To keep cardboard dust off a sealed bearing, the open end of its housing must be closed round a 16.95 mm shaft that turns at 713 rpm and can tilt by 0.4 degrees. With depths taken from the housing's outer face, the bore is 40.02 mm, a bore circlip holds the part from outside at 5.8 mm, and a spacer ring of 28 mm bore, or at the other end of the machine the floating bearing, can touch it at 9.8 mm; a circlip that turns with the shaft, 23.7 mm across its eyes, can come out to 8.8 mm. The part passes on the weight of the rotor and the upper housing, about 52 N, when the unit is stood on end, has to come out by hand for service, and is needed 400 times a year.

The space between circlip and spacer sets the width at 4 mm. The shaft's circlip can come 1 mm into that space, so the cover is hollow on its inner side: a 2 mm web outside, and a recess 28 mm across and 2 mm deep behind it. That leaves 1 mm to the circlip at its furthest out.

The rim round the recess has the same 28 mm bore as the spacer and carries the axial load; even on half of its 634 mm², 52 N is under 0.2 MPa, so a plastic will do. I choose acetal, turned and bored from rod in one chucking and parted off, which needs no mould.

At 39.9 mm outside it slips into the bore by hand, started by a 0.5 mm chamfer on the inner edge. The 19 mm hole leaves 1 mm round the shaft, and a 0.4-degree tilt uses only about 0.1 mm of that.

CAD program (CadQuery, mm):

```python
"""Dust cover. Closes the bore round the shaft's tip; hollow behind, to clear the shaft circlip.

The cover's outer face is on z = 0, 5.8 mm deep in the housing, and z points inward.
"""

import cadquery as cq

EDGE = 0.5  # chamfer round the inner side, to start the cover in the bore
SPACER_D = 39.9
SPACER_BORE = 28
COVER_BORE, COVER_W, COVER_WEB = 19, 4, 2  # its rim has the spacer's diameters


def ring(bore, outside, width):
    return cq.Workplane("XY").circle(outside / 2).circle(bore / 2).extrude(width)


cover = (
    ring(COVER_BORE, SPACER_D, COVER_W)
    .faces(">Z")
    .edges(cq.selectors.RadiusNthSelector(-1))
    .chamfer(EDGE)
    .faces(">Z")
    .workplane(origin=(0, 0, COVER_W))
    .circle(SPACER_BORE / 2)
    .cutBlind(-(COVER_W - COVER_WEB))
)

result = cover
```
